- Carries a complete sprung, steered drive unit under a cart's frame; the unit is bolted on from below.
- Datum: the steering axis, x towards the cart's end, y across.
- Frame: two machined seats, 80 mm wide, centred at x = −200 and x = 130, with M16 threads at y = ±190 and 12.1 mm dowel holes at (−200, 140) and (130, −140).
- Hinge fork below: four lugs between y = ±133 and ±189, hinge axis at x = −305, 331 mm under the seats.
- Two springs at (260, ±85) pass up through the plate to a cap above. They are 63 mm across, with 68 mm end flanges, and tilt slightly. The cap's M12 screws are at (260, ±147).
- A bundle of eight cables rises on the axis and twists.
- A travel limiter below: M8 at (298, ±22).
- The wheel pulls up to 2 kN, felt at the hinge. It also bears 3.5 kN, on the steering axis, which the hinge and the springs pass up to the plate.
- 80 a year.

This is a flat plate with many holes, so it is laser-cut from 15 mm S355. The small holes are drilled and the dowel holes reamed after the fork is welded on, since welding would move them.

The hinge pulls 316 mm below the underside: 2 kN gives 632 N m. The wheel's 3.5 kN, with the unit's own weight left out, lifts the hinge by 1.6 kN and the cap by 1.9 kN. The pull acts at the floor, 90 mm under the hinge, and adds 0.6 kN there. These 2.2 kN, 105 mm from the inner bolt row, bring the moment to 863 N m. At that row the plate is 430 mm wide, 383 mm net of holes, and sees about 60 MPa.

The moment falls to 247 N m at the outer row, where the cap's 1.9 kN has a lever of 130 mm. On the steering axis it is still 490 N m, and the cable hole leaves only 130 mm of plate. This is the weakest section: it sees about 100 MPa, and S355 yields at 355 MPa.

The plate is wide at the two seats and narrows to 220 mm between them. The dowel holes are 12 mm, tight on their dowels, so the dowels stay with the unit and slip into the frame.

The spring holes are 78 mm, which leaves the springs 7.5 mm all round to tilt. The 90 mm hole on the axis takes a grommet for the cables.

The part in build123d (millimetres):

```python
"""Upper plate."""

from build123d import *

CLEARANCE = {3: 3.4, 4: 4.5, 5: 5.5, 6: 6.6, 8: 9, 10: 11, 12: 13.5, 16: 17.5}
CROSS = (80, 100, 5, 10)
INNER_X = 400
CASTER_X = 730
DRIVE_SEAT = (CROSS[0], 430, 19)
DRIVE_X, PLATE_T, MODULE_BOLT_Y, DOWEL_Y, DOWEL = 600, 15, 190, 140, (12, 28)
DOWEL_PRESS = DOWEL[0]
MODULE_BOLT_X = (INNER_X - DRIVE_X, CASTER_X - DRIVE_X)
UPPER_X, UPPER_WAIST, UPPER_TAIL = (-340, 335), 110, 175
GROMMET_HOLE = 90
SPRING_X, SPRING_Y, SPRING_HOLE = 260, 85, 78
CAP_SIZE = (50, 340)
CAP_SCREW_Y = 147
LIMIT_SCREW = (298, 22)
UP = (0, 0, 1)
ON_BASE = (Align.CENTER, Align.CENTER, Align.MIN)
SIDES = (-1, 1)


def facing(point, way=UP, along=None):
    """The place of a part whose Z points this way, and whose X points along."""
    return Plane(point, x_dir=along, z_dir=way).location


def holes(points, d, depth, way=UP):
    with Locations(*[facing(point, way) for point in points]):
        Cylinder(d / 2, depth, align=ON_BASE, mode=Mode.SUBTRACT)


def outline(points, plane=Plane.XY, radius=0):
    """A polygon whose normal is the plane's, with its corners rounded."""
    clockwise = sum(a[0] * b[1] - a[1] * b[0] for a, b in zip(points, [*points[1:], points[0]])) < 0
    with BuildSketch(plane) as sketch:
        Polygon(*(points[::-1] if clockwise else points), align=None)
        if radius:
            fillet(sketch.vertices(), radius)
    return sketch.sketch


MODULE_BOLTS = [(x, side * MODULE_BOLT_Y) for x in MODULE_BOLT_X for side in SIDES]
DOWELS = [(MODULE_BOLT_X[0], DOWEL_Y), (MODULE_BOLT_X[1], -DOWEL_Y)]
SPRINGS = [(SPRING_X, side * SPRING_Y) for side in SIDES]
CAP_SCREWS = [(SPRING_X, side * CAP_SCREW_Y) for side in SIDES]
LIMIT_SCREWS = [(LIMIT_SCREW[0], side * LIMIT_SCREW[1]) for side in SIDES]


def at_height(points, z):
    return [(p[0], p[1], z) for p in points]


wide, (inner, outer) = DRIVE_SEAT[1] / 2, MODULE_BOLT_X
half = [(UPPER_X[0], wide), (inner + 45, wide), (inner + 80, UPPER_WAIST), (outer - 80, UPPER_WAIST),
        (outer - 45, wide), (outer + 45, wide), (SPRING_X + CAP_SIZE[0] / 2, UPPER_TAIL), (UPPER_X[1], UPPER_WAIST)]
with BuildPart() as plate:
    extrude(outline(half + [(x, -y) for x, y in half[::-1]], radius=15), PLATE_T)
    holes([(0, 0, 0)], GROMMET_HOLE, PLATE_T)
    holes(at_height(SPRINGS, 0), SPRING_HOLE, PLATE_T)
    holes(at_height(MODULE_BOLTS, 0), CLEARANCE[16], PLATE_T)
    holes(at_height(DOWELS, 0), DOWEL_PRESS, PLATE_T)
    holes(at_height(CAP_SCREWS, 0), 12, PLATE_T)
    holes(at_height(LIMIT_SCREWS, 0), CLEARANCE[8], PLATE_T)

result = plate.part
```
